Two electric actuators raise a mower's deck by turning a cross tube that swings with its cranks. At each actuator a pair of identical plates links the actuator's rod to the tube. Design the plate.

From the tube's axis, in mm:
- Tube: 22 diameter, passing through the plate and fixed to it.
- Rod pin: 8 diameter, 45 behind and 36 below.
- Rod: 20 diameter, running between the two plates, whose mid-planes are 14 either side of its centre.
- Beside the inner plate, a fork on the same pin begins 25 from the rod's centre.
- An actuator pushes with up to 2.0 kN, shared by the pair. The line of push passes up to 49 from the tube's axis.
- Outdoors, slow movement, 1,600 a year.

Each plate takes 1.0 kN at its pin and has to turn it into a moment on the tube, at a lever of up to 49 mm. It works edgewise, so a flat plate is enough: 6 mm S235, laser cut.

At 6 mm the pin bears with 1,000 / (8 × 6) = 21 MPa. With mid-planes at 14 mm, the pair leaves 22 mm for the 20 mm rod, and the inner plate stays 8 mm from the fork.

The outline wraps three circles: 17 mm radius round the tube, 11 mm round the pin, and an 8 mm corner below the tube. That third corner makes the plate a triangle, much deeper in bending than a straight link between the two eyes.

The holes are 22.3 and 8.3 mm: the plate slides along the tube to its place before welding, and the pin goes in by hand. It is tumbled, welded and coated with the tube.

The model, in build123d:

```python
"""Crank ear. The origin is the pivot of the cranks, 27 behind the tube's axis and 113 below it; x points to the rear and z up."""

import math
from build123d import *

PIN_PLAY = 0.3  # of a pin in a laser-cut hole
WELD_PLAY = 0.3  # of a hub or tube in the plate that is welded to it
CRANK_T = 6
LEVER, LEVER_R, LINK_PIN = (18, 77), 11, 8
TUBE_AT = (-27, 113)
TUBE_D = 22
TUBE_EYE_R = 17


def polar(r, degrees, centre=(0, 0)):
    return (centre[0] + r * math.cos(math.radians(degrees)), centre[1] + r * math.sin(math.radians(degrees)))


def tangents(circles):
    """The straight runs of a band round circles (x, y, r), listed anticlockwise: start, end and angle of the outward normal."""
    runs = []
    for (ax, ay, ar), (bx, by, br) in zip(circles, circles[1:] + circles[:1]):
        angle = math.degrees(math.atan2(by - ay, bx - ax) - math.acos((ar - br) / math.hypot(bx - ax, by - ay)))
        runs.append((polar(ar, angle, (ax, ay)), polar(br, angle, (bx, by)), angle))
    return runs


def wrapped(*circles, grow=0):
    """The outline that a band round these circles encloses."""
    circles = [(x, y, r + grow) for x, y, r in circles]
    runs = tangents(circles)
    with BuildSketch() as outline:
        with BuildLine():
            for (x, y, r), before, after in zip(circles, runs[-1:] + runs, runs):
                CenterArc((x, y), r, before[2], (after[2] - before[2]) % 360)
                Line(after[0], after[1])
        make_face()
    return outline.sketch


with BuildPart() as ear:
    with BuildSketch(Plane.XZ):
        add(wrapped((*LEVER, LEVER_R), (*TUBE_AT, TUBE_EYE_R), (TUBE_AT[0] + 12, LEVER[1] - 6, 8)))
        for centre, d in ((LEVER, LINK_PIN + PIN_PLAY), (TUBE_AT, TUBE_D + WELD_PLAY)):
            with Locations(centre):
                Circle(d / 2, mode=Mode.SUBTRACT)
    extrude(amount=CRANK_T / 2, both=True)

result = ear.part
```
